When a robot arm's base joint overruns its ±165° range, a cast rib on the turning side closes on a fixed lug, and something must cushion the blow on each side. Rib and lug overlap over 11 mm, from 74 to 85 mm off the joint's axis, and over 20 mm of height; at 165° they are 8.8 mm apart in the middle of that area, they close by 1.4 mm a degree, and their faces are parallel at 167°. The drive can push with 113 N m, which is 1.4 kN here, greased cables run close by, and 200 cushions a year are needed; normally the controller stops the arm first.

The pad should meet the rib flat, or one edge takes the whole blow. The faces are parallel at 167°, where the gap has closed to 8.8 − 2 × 1.4 = 6 mm, so the pad is 6 thick. Within the working range it is never touched.

I fill the overlap with 11 × 19 mm and round the corners to 2 mm. Under 1.4 kN the pressure is about 7 MPa, so the rubber must be hard. NBR stands the grease.

A plain block can be laser-cut from sheet without a mould, and it is glued to the lug. Its volume is only 1.23 cm³. It cushions a slow overrun, but can't absorb the energy of a loaded arm at full speed.

The model, in CadQuery:

```python
"""Swing pad. The origin is the middle of the face glued to the lug, 79.5 mm off the joint's axis; x runs away from that axis, y along it, and z toward the rib."""

import cadquery as cq

SWING_PAD = (11, 19, 6)


def make_block(length, width, height, r=2):
    """A solid block on z = 0, with its four upright edges rounded."""
    return (
        cq.Workplane("XY")
        .box(length, width, height, centered=(True, True, False))
        .edges("|Z")
        .fillet(r)
    )


result = make_block(*SWING_PAD)
```
